The rear end of a robot's water pipe rests on the hull's lid, and this part holds it there. Distances run forward from a line through two M8 studs, which stand 176 mm apart on the lid, 16 mm high, with the pipe midway between them.

The pipe's end flange is upright and stainless. It begins 15 mm ahead of the stud line, is 15.9 mm thick and 156 mm wide, and its lower edge is 6.35 mm above the lid. The part fills that gap and is joined to the flange for good. The valve is bolted on behind the flange afterwards. Its two lower lugs are cast, 34 mm round, and stand 54 mm to either side of the pipe's middle, from 15 to 1 mm behind the stud line. They reach down to 6.35 mm above the lid.

At its far end the pipe plugs 11 mm forward into a socket. It is lowered over the studs first and then pushed home. Pipe, valve and inlets weigh about 17 kg, and the socket's own screws take the water pressure. The lid is wet and gritty. Sixty a year.

The way the pipe goes in decides the holes. It has to come down at least 11 mm behind its final place, so round holes would miss the studs. I cut two slots, 25 x 9 mm, running fore and aft. They let the foot sit up to 14 mm back, and 2 mm too far forward for tolerance.

The rest is a flat plate that fills the 6.35 mm gap, laser-cut from stainless 304 so that it welds to the flange. It is 200 mm wide, which leaves 7.5 mm of metal outside each slot. It runs from 15 mm behind the stud line to the flange's front face, so the flange stands on it over its whole thickness. The slots lie outside the flange's width, and a spanner reaches the nuts beside it. Plate, washer and nut use about 15 of the stud's 16 mm.

A plain plate would run under the valve's two lower lugs and leave them no gap, so a lug cast slightly large would land on it before the valve is centred. I therefore cut a notch 148 mm wide and 18 mm deep into its rear edge, midway between the studs. That clears the lugs by 3 mm at the sides and 4 mm in front, and leaves 12 mm of plate behind the flange and 9.5 mm inside each slot.

CAD program (CadQuery, mm):

```python
"""Pipe foot. x runs forward and z up from the robot's origin: the stud line lies at x = -284, the pipe's middle at y = 0 and the lid's top at z = 245.77."""

import cadquery as cq

BELLY_T = 3.42
RIM_T = 6.35
FLANGE_T = 15.88
CLEAR = {3: 3.4, 4: 4.5, 5: 5.5, 6: 6.6, 8: 9, 10: 11, 12: 13.5, 16: 17.5}
SQUEEZED = 2
HULL_TOP = 234
RIM_TOP = HULL_TOP + RIM_T
HULL_LID_Z = RIM_TOP + SQUEEZED
HULL_LID_TOP = HULL_LID_Z + BELLY_T
FORK_X = -409
NECK = 94
VALVE_LONG = 46
FLANGE_X = FORK_X + NECK + VALVE_LONG
PIPE_FOOT_STUDS = [(FLANGE_X - 15, s * 88) for s in (-1, 1)]
PIPE_REAR = FLANGE_X + FLANGE_T


def make_pipe_foot():
    foot = (
        cq.Workplane("XY", origin=(FLANGE_X - 30, 0, HULL_LID_TOP))
        .box(PIPE_REAR - (FLANGE_X - 30), 200, RIM_T, centered=(False, True, False))
        .edges("|Z")
        .fillet(5)
    )
    # slots: the pipe slides into its socket
    slots = (
        cq.Workplane("XY", origin=(0, 0, HULL_LID_TOP))
        .pushPoints([(x + 6, y) for x, y in PIPE_FOOT_STUDS])
        .slot2D(25, CLEAR[8])
        .extrude(RIM_T)
    )
    # clears the valve's lower lugs
    notch = (
        cq.Workplane("XY", origin=(FLANGE_X - 40, 0, HULL_LID_TOP))
        .box(28, 148, RIM_T, centered=(False, True, False))
        .edges("|Z")
        .fillet(3)
    )
    return foot.cut(slots).cut(notch)


result = make_pipe_foot()
```
